Telescopic tubes would twist in each other when the camera on top pans. Three of these guides on each collar stop that, and keep dirt off the rollers below them.

Datum: the moving tube's surface at the middle of its guide strip, and the collar's top face.

- Strip: hardened steel, 16 mm wide with ground edges, 3.04 mm thick, on tubes of 102, 152 and 203 mm.
- Collar: aluminium, with M4 threads 4.5 mm out from the tube's surface, at ±13 and ±27.5 mm.
- When parked, a screw head on the strip, 10.5 mm across, comes down to 4.2 mm above the collar.
- Sliding at 100 mm/s, up to 950 N sideways on each.
- Sideways play on the strip: at most 0.07 mm, though the collar's holes are less exact.
- 360 a year.

Play this small cannot come from where the collar's holes happen to lie, so one piece has to grip both edges of the strip. The gib is a fork 16.06 mm wide, which sets 0.06 mm of play by itself. Both flanks are finished from one zero on the mill.

Phosphor bronze slides on hard steel without seizing, as long as the strip's edges are kept greased. Each flank touches the strip over 2.7 × 6.35 mm, so 950 N makes about 55 N/mm².

The stock is flat bar, 12.7 × 6.35 mm, cut to 64 mm. Four 5 mm holes let the gib float half a millimetre on its M4 screws until it is centred on the strip. Then two 4 mm holes are reamed together with the collar and dowelled, and the dowels carry the side load.

The fork's floor passes 0.4 mm over the strip and knocks off the dirt that stands higher. Finer dirt gets by to the rollers, so as drawn the gib does not keep them clean. The floor must be milled 1 mm deeper, and a piece of 2 mm felt, 16 mm wide and 3 mm high, glued to it below the relief; squeezed to 1.4 mm, it wipes the strip. Until then the strips must be wiped by hand before the column comes down. A relief 13 mm wide and 3.2 mm deep in the top clears the parked screw head by about 1 mm.

The part in CadQuery (millimetres):

```python
"""Gib. Passes the pan torque down the column, and knocks coarse dirt off its track. Its fork alone sets the play. In its wide holes it is centred on the track; then it is reamed with the collar and dowelled.
The origin lies on the tube's surface at half the gib's thickness, 3.175 above the collar's top face; x points outward and z up."""

import cadquery as cq

BOTH = (-1, 1)
TRACK_W = 16
TRACK_T = 3.04
GIB_X, GIB_HALF, GIB_T, GIB_PLAY, WIPE_GAP = (0.3, 13), 32, 6.35, 0.06, 0.4  # a forked gib straddles each track
GIB_SCREWS, GIB_DOWELS = [(4.5, s * y) for s in BOTH for y in (13, 27.5)], [(7.5, s * 20.5) for s in BOTH]
GIB_RELIEF_W, GIB_RELIEF_H = 13, 3.2  # clears the track's top screw when the column is down

length = GIB_X[1] - GIB_X[0]

fork = cq.Workplane("XY").box(
    TRACK_T + WIPE_GAP, TRACK_W + GIB_PLAY, GIB_T, centered=(False, True, True)
)
relief = cq.Workplane("XY", origin=(GIB_X[0], 0, GIB_T / 2 - GIB_RELIEF_H)).box(
    length, GIB_RELIEF_W, GIB_RELIEF_H, centered=(False, True, False)
)

gib = (
    cq.Workplane("XY", origin=(GIB_X[0], 0, 0))
    .box(length, 2 * GIB_HALF, GIB_T, centered=(False, True, True))
    .cut(fork)
    .cut(relief)
    .copyWorkplane(cq.Workplane("XY", origin=(0, 0, GIB_T / 2)))
    .pushPoints(GIB_SCREWS)
    .hole(5)
    .pushPoints(GIB_DOWELS)
    .hole(4)
)

result = gib
```
